Pupils open this lid by hand to take out two 18650 cells. It covers an ABS box on a robot car. Datum: middle of the box's underside, x along the cells, z up.
- The box's rim is at z = 12, 44 mm wide outside; the ends are at x = ±46. The lid should finish flush, with its top at z = 22.
- The cells reach z = 20.
- At x = -46 an end wall about 1.4 mm thick stands up inside the lid. At each side it has a pocket from z = 12 to 13.5, reaching 1.45 mm in from y = ±20.6 and roofed by an ear.
- The other end wall's inner face is at x = 44.3. It has a window 11 mm wide, from z = 18 to 20. The lintel is 0.9 mm thick, with a recess behind it up to z = 20.65.
- It must hold two 47 g cells with the car upside down, and have no loose parts.
- 5,000 a year.

The pockets and the window suggest a lid that is laid on 3 mm short and slid home. Two lips, 2.4 mm long and reaching in 1.3 mm, then sit under the ears and hold one end down. At the other end a tongue 8 mm wide enters the window, and its 0.5 mm barb rises behind the lintel.

To open it, a thumb presses the top near the latch, at three grip grooves 35 mm from the middle. The top itself is the spring. It has to give 0.5 mm, and its ceiling at z = 20.6 leaves 0.6 mm above the cells, so the latch frees before the lid rests on them.

Injection-moulded ABS bends that far again and again and matches the box. The walls are 1.4 mm, the inside corners are rounded, and the sides lean in by 0.6° to leave the mould. Without its tongue the lid is 90.1 mm long and stops 0.2 mm short of the latch wall; with it, the lid is 92 mm long. The tongue's tip reaches 0.7 mm beyond the barb's catching face and ends flush with the box, at x = 46. A reach of 1.2 mm would give the barb a ramp of 35°, but the tip would stand 0.5 mm out of the box's end. The ramp here rises 0.7 mm over 0.5 mm, at 54°. That is steep for a push alone, so the thumb must press the grip when the lid is slid home, too.

CAD program (build123d, mm):

```python
"""Battery lid. It is laid on and slid 3 mm home: its lips run under the box's ears, and its latch clicks into the far wall. A thumb on the grip lowers the latch, to close the lid and to open it."""

import math
from build123d import *

LEAD_IN = 0.3
BOX_L = 92
BOX_W = 44
BOX_H = 22
BOX_WALL = 1.4
BOX_END = 1.7
BOX_R = 1.2
BOX_DRAFT = 0.6
COVE = BOX_WALL / 2
LID_EDGE = 12
LID_PLAY = 0.15
LID_SEAM = 0.2
LID_INNER, LID_CEILING = BOX_W / 2 - BOX_WALL, BOX_H - BOX_WALL
LIP = (2.4, 1.3, 1.2)  # at the lid's end x = -46: length, reach under the end wall's ears, height
LATCH_W = 8
LATCH_T = 1.1
LATCH_Z = 20
LATCH_BARB = 0.5
LATCH_NOSE = 0.7  # the tip ends flush with the box, at x = 46
KEEPER_T = 0.9
GRIP_RIBS, GRIP_X = 3, 35
SLOT_PLAY = 0.1
DOWN = (Align.CENTER, Align.CENTER, Align.MAX)


def tan(degrees):
    return math.tan(math.radians(degrees))


def box_section():
    """The outside of box and lid together; it leans in both ways from their seam."""
    half = [(BOX_W / 2 - abs(z - LID_EDGE) * tan(BOX_DRAFT), z) for z in (0, LID_EDGE, BOX_H)]
    with BuildSketch() as section:
        Polygon(*half, *[(-y, z) for y, z in half[::-1]], align=None)
        fillet(section.vertices().filter_by(lambda v: abs(v.Y - LID_EDGE) > 1), BOX_R)
    return section.sketch


def lid_room(play):
    """The section inside the lid's skirts, less that play."""
    half = [(LID_INNER - play - (z - LID_EDGE) * tan(BOX_DRAFT), z) for z in (LID_EDGE - 1, LID_CEILING - play)]
    with BuildSketch() as section:
        Polygon(*half, *[(-y, z) for y, z in half[::-1]], align=None)
    return section.sketch


left, end, edge = -BOX_L / 2, BOX_L / 2 - BOX_END - LID_SEAM, LID_EDGE + LID_PLAY
with BuildPart() as lid:
    with BuildSketch(Plane.YZ.offset(left)) as section:
        add(box_section())
        add(lid_room(0), mode=Mode.SUBTRACT)
        fillet(section.vertices().filter_by_position(Axis.Y, LID_CEILING - 0.01, LID_CEILING + 0.01), COVE)
        Rectangle(BOX_W + 2, edge, align=(Align.CENTER, Align.MIN), mode=Mode.SUBTRACT)
    extrude(amount=end - left)
    length, reach, height = LIP
    for y in (LID_INNER, -LID_INNER):
        with BuildSketch(Plane.XZ.offset(y)), Locations((left, edge)):
            Polygon((0, 0), (length, 0), (length, height - 0.6), (length - 0.8, height), (0, height), align=None)
        extrude(amount=reach, dir=(0, y, 0))
    with BuildSketch(Plane.XZ):
        catch, neck = BOX_L / 2 - BOX_END + KEEPER_T + SLOT_PLAY, LATCH_Z - SLOT_PLAY
        under, tip, crest = neck - LATCH_T, catch + LATCH_NOSE, LATCH_Z + LATCH_BARB
        Polygon((end - LATCH_T, LID_CEILING), (end - LATCH_T, under), (tip - LEAD_IN, under), (tip, under + LEAD_IN), (tip, neck - 0.1), (catch + 0.2, crest),
                (catch, crest), (catch, neck), (end, neck), (end, LID_CEILING), align=None)
    extrude(amount=LATCH_W / 2, both=True)
    with Locations((GRIP_X, 0, BOX_H)), GridLocations(2, 0, GRIP_RIBS, 1):
        Box(1, 10, 0.25, align=DOWN, mode=Mode.SUBTRACT)  # thumb grip

result = lid.part
```
